Two lenses in a laser welding head, each 38 mm across, must stand with their facing sides 127 mm apart in a 38.1 mm bore; this part keeps them there. A flat rubber seal, 33 × 37.5 mm and 2 mm thick, lies under the upper lens and is to be squeezed by 0.3 mm. The 2,000 W beam needs a clear way of 32 mm. Two hand screws press on the part's side, 14 and 40 mm above the lower lens, to hold that lens in when the upper one is out. Straight across from the upper screw, a 6 mm hole in the head's side serves to purge the space between the lenses. The head warms up by perhaps 40 °C. Sixty a year.

The length follows from the stack: 127 mm less a seal of 1.7 mm when squeezed, so 125.3 mm. Aluminium grows by 125 × 0.0000236 × 40 = 0.12 mm when the head warms. The seal takes up whatever the housing does not grow with it, so the lenses are not crushed.

A bore of 33 mm clears the beam and matches the seal's inner edge. It leaves a 2.5 mm wall, which bears on the rim of the lower lens only and is stiff enough for the hand screws. The outside is 38 mm, so the spacer slides in the same bore as the lenses and stays square.

Drawn tube can be 0.1 mm over size and out of round, which would use up all the play in the 38.1 mm bore. So the spacer is turned inside and out from 6061 tube of 40 × 5 mm, with its outside held to 38 mm +0/−0.05, and faced to length. Chamfers of 0.3 mm keep burrs off the glass.

An unbroken wall would shut the purge hole, and no gas would get between the lenses. So an 8 mm hole is drilled through one side of the wall, 40 mm from the lower end, and deburred inside and out. It reaches 1 mm past the head's 6 mm hole all round, so the spacer may sit up to 3° askew about the beam and still leave that hole clear. The spacer goes in with the end nearer its hole downwards, and the hole facing the head's.

The model, in CadQuery:

```python
"""Lens spacer. z runs up the beam; the end that stands on the lower lens is at z = -84."""

import cadquery as cq

LENS = (38, 8)
FOCUS_LENS = -92
FIBRE_END = 122
COLLIMATING = 75
COLLIMATOR_LENS = FIBRE_END - COLLIMATING - LENS[1] / 2
LENS_SEAL = (2, 0.3)
SPACER_BORE = 33
PURGE_HOLE = (8, 40)  # across, and height above the lower end; it faces the hole in the head's side

start, end = FOCUS_LENS + LENS[1], COLLIMATOR_LENS - LENS_SEAL[0] + LENS_SEAL[1]

part = (
    cq.Workplane("XY", origin=(0, 0, start))
    .circle(LENS[0] / 2)
    .circle(SPACER_BORE / 2)
    .extrude(end - start)
    .faces("<Z or >Z")
    .edges()
    .chamfer(0.3)
)

purge_hole = (
    cq.Workplane("YZ", origin=(0, 0, start + PURGE_HOLE[1]))
    .circle(PURGE_HOLE[0] / 2)
    .extrude(-LENS[0] / 2 - 1)
)
part = part.cut(purge_hole)  # through one side only: a hand screw presses on the other

result = part
```
